A spring-driven switch mechanism hangs inside a gas tank between two side plates. This is the plate beside its bevel gears.

Datum: the axle's centre, on the plate's inner face.

- It locates a 25 mm axle, and a 30 mm shaft 160 mm in front at the same height. Each is held by an end screw with a 40 mm washer outside.
- When the mechanism stops, these two are forced apart with an estimated 7.4 kN at this plate.
- A 12 mm cross plate meets the inner face from 10 to 22 mm behind the axle and from 208 to 355 mm below it.
- The mounting pad's underside is 175 mm above. Its M12 threads lie 31 mm outward, 25 mm in front and 85 mm behind.
- A tank rib stands 52 mm outward.
- The gear housing has a tenon 30 mm wide. It lies 96 to 108 mm from the axle, along a line rising 20° to the rear, and must be steadied up and down.
- 160 a year.

One folded plate can hold both shafts, the cross plate and the tank mounting in fixed relation. I laser-cut it from 6 mm S235 and fold it once. The two shaft bores are reamed after the cross plate is welded on, because welding would pull finished bores out of line.

- **Thickness:** the front shaft bears on 30 x 6 mm, so 7400 / 180 ≈ 41 MPa. There is 15 mm of plate in front of that bore to hold it.
- **Top flange:** it turns outward by 51 mm, which leaves 1 mm to the tank rib. At 160 mm long it takes both M12 bolts in 13.5 mm holes.
- **Leg:** a leg 65 mm wide at its foot reaches down 355 mm, so the cross plate can be welded along its full height.
- **Notch:** it is 30.2 mm wide, tilted 20° and open to the rear. The tenon has only 0.2 mm of play across it, yet the mechanism can still be brought up to the housing during assembly.

CAD program (CadQuery, mm):

```python
"""Gear cheek. The right one. Both shafts are located from it, and its notch takes the housing lug's tenon."""

import cadquery as cq

CLEAR = {3: 3.4, 4: 4.5, 5: 5.5, 8: 9, 10: 11, 12: 13.5, 16: 18}  # clearance holes
PIVOT_Z = 850
FRAME_LOW = 495
AXLE_D = 25
SHAFT_TILT = 20
CHEEK_T = 6
CHEEK_FLANGE = 51
MOUNT_X = 31
MOUNT_Y = (-25, 85)
MOUNT_Z = 175
DOG_Y = -160
DOG_BORE = 30
HOUSING_LUG_AT = 96
TENON_W = 30
TENON_PLAY = 0.2
CHEEK_FRONT = -190


def cheek_plate(axle_hole, dog_hole):
    top, low, rear = MOUNT_Z, FRAME_LOW - PIVOT_Z, MOUNT_Y[1] + 25
    inner = CHEEK_T + 2
    outer = inner + CHEEK_T

    plate = (
        cq.Workplane("YZ")
        .polyline([
            (MOUNT_Y[0] - 25, top - 30), (CHEEK_FRONT, 70), (CHEEK_FRONT, -90), (-15, -220),
            (-15, low), (50, low), (rear, -150), (rear, top - 30),
        ])
        .close()
        .extrude(CHEEK_T)
        .edges("|X and (not >Z) and (not <Z)").fillet(20)
        .edges("|X and <Z").fillet(8)
    )
    bores = (
        cq.Workplane("YZ").circle(axle_hole / 2).extrude(CHEEK_T)
        .union(cq.Workplane("YZ").center(DOG_Y, 0).circle(dog_hole / 2).extrude(CHEEK_T))
    )
    flange = (
        cq.Workplane("XZ", origin=(0, rear, 0))
        .moveTo(CHEEK_FLANGE, top)
        .lineTo(outer, top)
        .tangentArcPoint((0, top - outer), relative=False)
        .lineTo(0, top - 30)
        .lineTo(CHEEK_T, top - 30)
        .lineTo(CHEEK_T, top - CHEEK_T - inner)
        .tangentArcPoint((CHEEK_T + inner, top - CHEEK_T), relative=False)
        .lineTo(CHEEK_FLANGE, top - CHEEK_T)
        .close()
        .extrude(rear - MOUNT_Y[0] + 25)
    )
    return (
        plate.cut(bores)
        .union(flange)
        .faces(">Z").workplane(origin=(0, 0, top))
        .pushPoints([(MOUNT_X, y) for y in MOUNT_Y])
        .hole(CLEAR[12])
    )


notch = (
    cq.Workplane("YZ")
    .transformed(rotate=(0, 0, SHAFT_TILT))
    .center(HOUSING_LUG_AT - 2 + TENON_W, 0)
    .rect(2 * TENON_W, TENON_W + TENON_PLAY)
    .extrude(CHEEK_T)
)

result = cheek_plate(AXLE_D, DOG_BORE).cut(notch)
```
